A toy skier's head is two halves that a child closes round a lug on the torso; this is the right one. Positions are x back from the ski's nose and y up from the floor, with z measured from the centre plane.

- Torso lug at (38.6, 104.9), leaning 32.5° forward: stem 5 mm long, 6 wide and 1.75 high, under a plate 7.6 × 9 × 1.5 mm.
- The left half has sockets at (21, 118.5), (16, 103) and (27, 108.7). They start 1.8 mm beyond the centre plane and are 3.2 deep, with crush ribs on a 1.9 mm circle.
- The left rim carries a tongue 0.5 thick and 0.8 high.
- The arms sweep past 18 mm from the centre plane; stay within 17.
- Top of the head no higher than 140 mm.
- It must look like a helmeted skier, and come apart by hand.
- Yearly need: 60,000.

Three 2 mm pins do the holding. They stand on 2.8 mm posts that cross the centre plane by 1.8 mm and butt on the left half's sockets. Each pin is 3 mm long with a chamfered tip, and 0.1 mm tight on the crush ribs, so no glue is needed.

The half is an ABS moulding with 1.5 mm walls, drawn square to the centre plane. The skull leans in by 3° from the seam, which also frees it from the mould. A visor stands 0.5 mm proud, and a round ear reaches 13.7 mm from the centre plane, inside the arms' sweep.

Behind the skull a short neck leans with the torso. A notch in its floor closes round the lug's stem with 0.1 mm beside it, and the lug's plate is trapped inside. A rebate along the rim takes the left half's tongue with 0.1 mm of play.

The model, in FreeCAD:

```python
"""Head right."""

import math
import FreeCAD as App
import Part
from FreeCAD import Vector

WALL = 1.5
DRAFT = 1.0
PIN_DRAFT = 0.6
CROWN = 3
SHUT_OFF = 3  # lean of the lug notch's edges, where cavity and core shut on each other
LIP, LIP_HIGH, LIP_PLAY = 0.5, 0.8, 0.1  # tongue and rebate on the seams
SOCKET_SUNK, PIN_D, PIN_LONG = 1.8, 2.0, 3.0  # pins that hold the shells together
POST_D = 2.8
CRADLE_GAP = 0.15
SHOULDER, LEAN = (43.2, 88.3), 32.5
TOP = 16.5
LUG_X = 5
LUG_STEM = (5, 3)
LUG_GAP = 1.75
SKULL = [(15.6, 89.2, 7), (25.6, 93.3, 4.5), (25.2, 110, 3), (32.2, 125.6, 4.5), (11, 123.6, 12), (5.5, 111.3, 11)]
SKULL_HALF, SKULL_EDGE = 10.6, 3
VISOR = [(2, 119.7, 0), (2, 104, 0), (9, 93.8, 0), (18.4, 103.4, 1), (16, 109, 6), (16, 114.1, 1)]
VISOR_PROUD = 0.5
EAR_AT, EAR_D, EAR_FACE_D, EAR_RIM, EAR_TOP = (26.2, 110.3), 14.2, 10.6, 11.3, 13.7
NECK_FROM, NECK_TO, NECK_HIGH, NECK_CORNER, NECK_HALF = -11, 11, 7.8, 3.5, 6.6
HEAD_PINS = [(21, 118.5), (16, 103), (27, 108.7)]

UNDER = TOP + CRADLE_GAP
NECK = [(NECK_FROM, UNDER, 0), (NECK_TO, UNDER, 0), (NECK_TO, UNDER + NECK_HIGH, NECK_CORNER), (NECK_FROM, UNDER + NECK_HIGH, 0)]

IN_PROFILE = App.Placement(Vector(*SHOULDER, 0), App.Rotation(Vector(0, 0, 1), LEAN)).toMatrix()  # the torso's leaning frame, from the shoulder's axis


def outline(corners, inset=0, z=0):
    """A counter-clockwise polygon with rounded corners (x, y, radius), moved in by inset, at height z."""
    points = [Vector(x, y, z) for x, y, radius in corners]
    bends = []
    for i, point in enumerate(points):
        a = (point - points[i - 1]).normalize()
        b = (points[(i + 1) % len(points)] - point).normalize()
        turn = math.atan2(a.x * b.y - a.y * b.x, a.dot(b))
        inward = Vector(-a.y - b.y, a.x + b.x, 0)
        corner = point + inward * (inset / (1 + a.dot(b)))
        radius = corners[i][2]
        if radius:
            radius -= math.copysign(inset, inset * turn)
            reach = radius * math.tan(abs(turn) / 2)
            middle = corner + (b - a).normalize() * (radius / math.cos(turn / 2) - radius)
            bends.append((corner - a * reach, middle, corner + b * reach))
        else:
            bends.append((corner, None, corner))
    edges = []
    for i, (start, middle, end) in enumerate(bends):
        if middle is not None:
            edges.append(Part.Arc(start, middle, end).toShape())
        edges.append(Part.LineSegment(end, bends[(i + 1) % len(bends)][0]).toShape())
    return Part.Wire(edges)


def rectangle(at, size):
    x, y = size[0] / 2, size[1] / 2
    return [(at[0] - x, at[1] - y, 0), (at[0] + x, at[1] - y, 0), (at[0] + x, at[1] + y, 0), (at[0] - x, at[1] + y, 0)]


def pad(corners, z0, z1, inset=0, edge=0, taper=DRAFT):
    """The outline drawn from z0 to z1, narrowing by its draft, with the far edge rounded."""
    narrowing = (z1 - z0) * math.tan(math.radians(taper))
    solid = Part.makeLoft([outline(corners, inset, z0), outline(corners, inset + narrowing, z1)], True, True)
    if edge:
        solid = solid.makeFillet(edge, [e for e in solid.Edges if e.CenterOfMass.z > z1 - 0.001])
    return solid


def seam():
    """The rebate that takes in the tongue of the other shell's rim."""
    inset, high = WALL - LIP - LIP_PLAY, LIP_HIGH + 2 * LIP_PLAY
    up = Vector(0, 0, high)
    skull = Part.Face(outline(SKULL, inset)).extrude(up)
    neck = Part.Face(outline(NECK, inset)).extrude(up).transformed(IN_PROFILE)
    ear = Part.makeCylinder(EAR_D / 2 - inset, high, Vector(*EAR_AT, 0))
    ear.rotate(Vector(*EAR_AT, 0), Vector(0, 0, 1), 180)  # its seam line lies inside the skull
    return skull.multiFuse([ear, neck]).removeSplitter()


def pin_posts():
    """Posts with pins, grown from the inside of the wall."""
    parts = []
    for (x, y), top in zip(HEAD_PINS, (SKULL_HALF, SKULL_HALF, EAR_TOP)):
        long = top - WALL / 2 + SOCKET_SUNK
        r, lead = PIN_D / 2, 0.3
        tip = -SOCKET_SUNK - PIN_LONG
        post = Part.makeCone(POST_D / 2, POST_D / 2 + long * math.tan(math.radians(PIN_DRAFT)), long, Vector(x, y, -SOCKET_SUNK))
        pin = Part.makeCylinder(r, PIN_LONG - lead, Vector(x, y, tip + lead))
        point = Part.makeCone(r - lead, r, lead, Vector(x, y, tip))
        parts.append(post.multiFuse([pin, point]))
    return parts


def rounding(edge, inset):
    return max(edge - inset, 0.5)


def lug_notch(y):
    """The notch in a shell's wall that closes round the stem of the torso's lug at y in the torso's frame."""
    stem = rectangle((LUG_X, y), (LUG_STEM[0] + 0.3, 2 * LUG_GAP + 2))
    return pad(stem, -LIP_HIGH - 0.1, LUG_STEM[1] + 0.1, taper=SHUT_OFF).transformed(IN_PROFILE)


def head_form(inset=0):
    r, slope = EAR_D / 2 - inset, EAR_RIM * math.tan(math.radians(DRAFT))
    rim, top = EAR_RIM - inset / 2, EAR_TOP - inset
    skull = pad(SKULL, 0, SKULL_HALF - inset, inset, rounding(SKULL_EDGE, inset), CROWN)
    ear = Part.makeCone(r, r - slope, rim, Vector(*EAR_AT, 0))
    ear_face = Part.makeCone(r - slope, EAR_FACE_D / 2 - inset / 2, top - rim, Vector(*EAR_AT, rim))
    neck = pad(NECK, 0, NECK_HALF - inset, inset, rounding(1.5, inset)).transformed(IN_PROFILE)
    return skull.fuse(ear.fuse(ear_face)).fuse(neck).removeSplitter()


def head_shell():
    high = SKULL_HALF + VISOR_PROUD
    visor = pad(SKULL, 0, high, -VISOR_PROUD, SKULL_EDGE + VISOR_PROUD, CROWN)
    visor = visor.common(pad(VISOR, 0, high, edge=VISOR_PROUD - 0.05))
    shell = visor.fuse(head_form()).removeSplitter()
    shell = shell.cut(head_form(WALL))
    shell = shell.cut(seam())
    shell = shell.cut(lug_notch(TOP))
    return shell.multiFuse(pin_posts()).removeSplitter()


left = head_shell()

result = left.mirror(Vector(0, 0, 0), Vector(0, 0, 1))
Part.show(result)
```
